Under the drone's spray tank is a 40 mm outlet neck, thread pitch 2 mm, pointing down. Its cap holds the strainer and the suction elbow, and crews take it off by hand to clean the strainer.

From the neck's mouth: the thread runs from 1.5 to 9 mm back toward the tank, whose skin is 18 mm back. The strainer's rubber rim, 39 mm across and 2 mm thick, lies on the mouth and is the seal; squeeze it 0.3 mm. The elbow has an M12 stud 12 mm long with an O-ring under its 19 mm head, and a nut 6 mm thick and 18 mm across flats that fits inside the strainer. Nothing of the cap may reach further than 35 mm from the neck's axis, where a plate begins. It holds a full tank's head of farm chemicals. One per machine, 300 a year.

The 12 mm stud sets the thickness of the cap's end: after the 6 mm nut there is 6 mm left, and a 4 mm end leaves 2 mm of thread showing. The hole is 12.2 mm, in the middle, with a smooth face round it for the elbow's O-ring.

I mould it in polypropylene for the chemicals and cut the thread afterwards, which keeps the mould simple at this volume. The tool runs out in a short groove, 40.4 mm across, at the bottom of the bore.

The cap is 47 mm across and 17 mm high. With the rim squeezed, nearly 7 mm of thread is engaged, over three turns.

It is small and awkward to reach, so ribs alone won't give enough grip. Two wings, 4 mm thick and 66 mm over their tips, give the fingers a lever. They sweep a 33 mm radius, 2 mm inside the limit.

CAD program (build123d, mm):

```python
"""Outlet cap. Winged for the hand. It holds the strainer; the suction elbow swivels in a stud that passes through it to a nut. Its open end is at z = 0."""

from build123d import *

LEAD_IN = 0.5
CAP_RELIEF = 0.4
OUTLET_D = 40
OUTLET_PITCH = 2
OUTLET_CAP_D, OUTLET_CAP_H, OUTLET_CAP_T, OUTLET_PORT_D, OUTLET_WINGS = 47, 17, 4, 12.2, (66, 4)


def section_z(steps):
    """The half section of a piece turned about z, from (diameter, z) corners."""
    with BuildSketch(Plane.XZ) as half:
        Polygon(*[(d / 2, z) for d, z in steps], align=None)
    return half.sketch


def cap_bore(d, pitch, floor):
    """The corners of a cap's threaded bore, from its floor to its mouth at z = 0."""
    return [(d + CAP_RELIEF, floor), (d + CAP_RELIEF, floor - 2 * pitch), (d, floor - 2 * pitch), (d, LEAD_IN), (d + 1, 0)]


def grip_ribs(d, count, size):
    with BuildSketch() as ribs:
        with PolarLocations(d / 2 - size / 4, count):
            Circle(size / 2)
    return ribs.sketch


def wings_sketch(d, span, thick):
    """Two wings along y on a cap that is d across."""
    with BuildSketch() as wings:
        with PolarLocations((span + d) / 4 - 1, 2, 90):
            SlotOverall((span - d) / 2 + 2, thick)
    return wings.sketch


floor = OUTLET_CAP_H - OUTLET_CAP_T
with BuildPart() as cap:
    revolve(section_z([(OUTLET_CAP_D, 0), (OUTLET_CAP_D - 0.8, OUTLET_CAP_H - 1), (OUTLET_CAP_D - 3, OUTLET_CAP_H),
                       (OUTLET_PORT_D, OUTLET_CAP_H), (OUTLET_PORT_D + 0.1, floor), *cap_bore(OUTLET_D, OUTLET_PITCH, floor)]), Axis.Z)
    extrude(grip_ribs(OUTLET_CAP_D, 14, 3), OUTLET_CAP_H - 2, taper=1)
    extrude(wings_sketch(OUTLET_CAP_D, *OUTLET_WINGS), OUTLET_CAP_H - 2, taper=1)

result = cap.part
```
